Connect the compressor's outlet to the condenser's tee in a small ice maker. The compressor rocks on rubber mounts, and I'd allow for 0.5 mm at its outlet; the tee is fixed.

The datum is the mouth of the outlet stub, which opens rearward. The tee's mouth is 5 to the right, 19 behind and 15.5 above, and opens to the left. Both are brazing sockets of 6.1 mm bore, and each takes 5 mm of tube.

Stay clear of the plastic starter cover, which spans 5 to 45 left and 28 to 68 below and reaches 12 behind the mouth. The compressor's body ends at the mouth's plane. A plastic box for the electronics begins 28 behind. There is free room for 90 to the left and 80 below, but for two things at its left edge: the hot gas valve's inlet tube, from 83 left and up to 7 behind, and the capillary's coil, from 81 left, 18 behind and 56 below.

It carries hot R600a at up to 10 bar and 75 °C. Our bender holds one radius per tube. We make 200,000 machines a year, one line in each.

The two sockets are so close that a direct tube would be only about 40 mm long. Moving one end 0.5 mm would stress it to roughly 3Edδ/L² = 3 x 120,000 x 6 x 0.5 / 40², or 675 MPa, far beyond soft copper. The line therefore needs length more than anything else.

I use soft copper tube, 6 mm with a 0.6 wall, which brazes readily into both sockets. It leaves rearward, runs 52 left above the starter cover, drops 64 beside it with 4 mm to spare, goes 28 further left, rises 80 and returns 90 to the tee. That is about 312 mm of tube. I estimate about 50 MPa for the same movement, against about 70 that soft copper should bear for good; samples must confirm it.

All five bends have a 9 mm radius, so the bender needs one setting, and both ends stay straight for their sockets.

The part in CadQuery (millimetres):

```python
"""Discharge line, placed as in the machine: x runs right, y rearward and z up, and the mouth of the outlet stub is at (15, 88, 120)."""

import cadquery as cq

X = cq.Vector(1, 0, 0)
Y = cq.Vector(0, 1, 0)
COIL = cq.Vector(58, 46, 83)
TUBE_PITCH = 21
TUBES = [TUBE_PITCH * (k - 2.5) for k in range(6)]
LINE_D, LINE_WALL, LINE_R, LAP = 6, 0.6, 9, 5
LINE_Y = 107
DISCHARGE_STUB = cq.Vector(15, 88, 120)
DRIER = cq.Vector(40, LINE_Y, COIL.z + TUBES[0])
TEE = cq.Vector(DRIER.x - 2 * LAP, LINE_Y, COIL.z + TUBES[-1])
LOOP_Y = 101
LOOP_X = (-37, -65)
LOOP_Z = 56
DISCHARGE_LINE = [DISCHARGE_STUB - Y * LAP, (DISCHARGE_STUB.x, LOOP_Y, DISCHARGE_STUB.z), (LOOP_X[0], LOOP_Y, DISCHARGE_STUB.z),
                  (LOOP_X[0], LOOP_Y, LOOP_Z), (LOOP_X[1], LOOP_Y, LOOP_Z), (LOOP_X[1], LINE_Y, TEE.z), TEE - X * LAP]
points = [cq.Vector(p) for p in DISCHARGE_LINE]
d = LINE_D
wall = LINE_WALL
radius = LINE_R

path = cq.Wire.makePolygon(points).fillet(radius)

result = (
    cq.Workplane(cq.Plane(origin=points[0], xDir=X, normal=points[1] - points[0]))
    .circle(d / 2)
    .circle(d / 2 - wall)
    .sweep(path, transition="transformed")
)
```
